When our clamp closes, its fork runs into this plate, and the place where it stops decides whether the linkage locks. Measure from the arm shaft's centre, x forward and y up. The fork must stop at x = 35.0 mm.

The plate sits in a pocket of the aluminium head: x 34.95 to 41, y 4.45 to 36, 35 mm across, with 2.4 mm radii in the two front corners. A steel track plate rests on its top edge as far forward as x = 37. The fork touches with two pads, each 9 mm high and 1.85 mm wide, centred at y = 26 and about 6.3 mm either side of the middle. They press with 1,060 N in all, after a blow at up to 64 mm/s. A 7 mm release collar slides through the plate at y = 25. We need 1,500 a year.

The pads cover 33 mm², so 1,060 N is only 32 MPa. Hardness is needed for the repeated blows, because any wear lets the linkage travel further past its locking point. I use O1 tool steel, hardened to 56 HRC.

The shape stays a plain block, 34.9 x 31.5 x 6 mm, sawn from flat stock and drilled. Grinding after hardening fits it to the pocket and sets the thickness, which fixes the stopping place.

Bevels of 2.5 mm along the upper and lower front edges clear the pocket's 2.4 mm radii, so the plate seats flat against the nose. The top edge is still flat to x = 38.5, enough to carry the track plate. The hole is 7.3 mm, which leaves 0.15 mm round the collar. Small 0.5 mm chamfers at both ends lead the plate into the pocket.

The part in build123d (millimetres):

```python
"""Stop plate.

The origin is on the face that the fork strikes, at the release collar's axis: x = 35, y = 25 from the arm shaft's centre.
Here X runs across the clamp, Y up and Z forward.
"""

from build123d import *

ROD_LINE = 26
LEAD_IN = 0.3
GROOVE_WIDTH = 20
PLATE_LEAD = 0.5
STOP_T, STOP_WIDTH, STOP_LENGTH, STOP_HOLE, STOP_BEVEL = 6, 31.5, 34.9, 7.3, 2.5
RELEASE_LINE = 25
TRACK = ROD_LINE + GROOVE_WIDTH / 2
STOP_LOW = TRACK - STOP_WIDTH
UP = (Align.CENTER, Align.CENTER, Align.MIN)


def outline(*corners):
    """A sketch through corners (x, y) or (x, y, radius)."""
    points = [c[:2] for c in corners]
    clockwise = sum(a[0] * b[1] - b[0] * a[1] for a, b in zip(points, points[1:] + points[:1])) < 0
    with BuildSketch() as sketch:
        Polygon(*(points[::-1] if clockwise else points), align=None)
        for x, y, radius in (c for c in corners if len(c) == 3):
            fillet(sketch.vertices().sort_by_distance((x, y, 0))[0], radius)
    return sketch.sketch


def turned(*corners):
    """A body of revolution about Z through corners (radius, z)."""
    with BuildPart() as body:
        revolve(Plane.XZ * outline(*corners), Axis.Z)
    return body.part


def mouth(d):
    return [(0, 0), (d / 2 + LEAD_IN, 0), (d / 2, -LEAD_IN)]


def eye(d, depth):
    """A bore right through along -Z, with a lead-in at both ends."""
    return turned(*mouth(d), (d / 2, LEAD_IN - depth), (d / 2 + LEAD_IN, -depth), (0, -depth))


with BuildPart() as plate:
    with Locations((0, STOP_LOW + STOP_WIDTH / 2 - RELEASE_LINE)):
        Box(STOP_LENGTH, STOP_WIDTH, STOP_T, align=UP)
    chamfer(plate.edges().filter_by(Axis.Y), PLATE_LEAD)
    with BuildSketch(Plane.YZ):  # bevels clear the round corners of the pocket
        with Locations((STOP_LOW - RELEASE_LINE, STOP_T), (TRACK - RELEASE_LINE, STOP_T)):
            RegularPolygon(STOP_BEVEL, 4)
    extrude(amount=STOP_LENGTH, both=True, mode=Mode.SUBTRACT)
    with Locations((0, 0, STOP_T)):
        add(eye(STOP_HOLE, STOP_T), mode=Mode.SUBTRACT)

result = plate.part
```
